Technicians change two backup cells in a robot's connector box through a window in its lid, and this part closes that window against fingers, dust and water jets, as the robot is rated IP65. The lid is 2.28 mm steel sheet, and from the window's centre the opening measures 58 mm across and 96 mm high, with M4 nuts set in the lid 55 mm above and below; the lid's bend starts 40.7 mm to one side, a connector flange 58 mm to the other, and its edges lie 87 mm above and below. We build 300 robots a year, with one of these on each.

This is a flat cover with no load beyond a technician's hand, so a laser-cut blank does the job without a bend. I use the lid's own 2.28 mm DC01 sheet, which needs no further stock, and powder coat it against rust.

The plate is 72 x 124 mm with 6 mm corners. It laps the window by 7 mm at each side, enough to shut out fingers and falling dirt, and stays 4.7 mm short of the lid's bend. At top and bottom the lap grows to 14 mm, because the screws need room there: each 4.5 mm hole keeps 4.75 mm of steel to the plate's end. Two screws on the centre line are enough for a stiff plate this small, and keep a change of cells quick.

Steel on steel, the hatch would miss IP65: dust and water jets would get in round the window and through the screw holes. So a gasket of soft closed-cell EPDM foam, 2 mm thick, is stuck to its back after coating, with the plate's outline, the window's opening and the two screw holes, and a 1 mm sealing washer goes under each screw head. The screws are tightened until the foam is down to 1.4 mm. At about 0.05 N/mm2 on 3300 mm2 that takes some 165 N, which bows the plate by about 0.2 mm, so the foam stays squeezed midway between the screws too. Washer, plate, foam, lid and the 2 mm nut add up to 9 mm, so the screws are M4 x 10; M4 x 8 would end 1 mm short of the nut's far face. The seam between lid and box is still bare, and must be sealed before the box as a whole meets the rating.

CAD program (build123d, mm):

```python
"""Battery hatch."""

from build123d import *

PITCH = {3: 0.5, 4: 0.7, 5: 0.8, 6: 1, 8: 1.25, 10: 1.5, 12: 1.75, 16: 2, 20: 2.5, 24: 3}
TAP_DRILL = {3: 2.5, 4: 3.3, 5: 4.2, 6: 5, 8: 6.8, 10: 8.5, 12: 10.2, 16: 14, 24: 21}
CLEAR = {3: 3.4, 4: 4.5, 5: 5.5, 6: 6.6, 8: 9, 10: 11, 12: 13.5, 16: 17.5, 20: 22}
BOX_SHEET = 2.28
HATCH = (72, 124)
HATCH_SCREWS = 110
Z = Vector(0, 0, 1)


def cut(*solids):
    add(list(solids), mode=Mode.SUBTRACT)


def drill_depth(holes):
    return holes.deep + 3 * PITCH[holes.d] * (holes.tapped and holes.blind) if holes.tapped else holes.deep


def drill(*rows):
    tools = []
    for row in rows:
        core, deep = TAP_DRILL[row.d] if row.tapped else row.d, drill_depth(row)
        outline = [(0, -row.above), *([(row.bore[0], -row.above), row.bore, (row.d, row.bore[1])] if row.bore else [(row.d, -row.above)]), (row.d, row.deep)]
        outline += [(core, row.deep), (core, deep)] if deep > row.deep else []
        outline.append((0, deep + 0.3 * core * row.blind))
        tool = Solid.revolve(Face(Wire.make_polygon([(d / 2, 0, z) for d, z in outline])), 360, Axis.Z)
        tools += [tool.moved(Plane(p, z_dir=row.along).location) for p in row.points]
    cut(*tools)


def plate(face, thick, *holes):
    with BuildPart() as piece:
        extrude(face, thick, dir=Z)
        if holes:
            drill(*holes)
    return piece.part


def hatch_face():
    with BuildSketch() as face:
        RectangleRounded(*HATCH, 6)
        with GridLocations(0, HATCH_SCREWS, 1, 2):
            Circle(CLEAR[4] / 2, mode=Mode.SUBTRACT)
    return face.sketch.face()


# After coating, a 2 mm foam gasket is stuck to its back
result = plate(hatch_face(), BOX_SHEET)
```
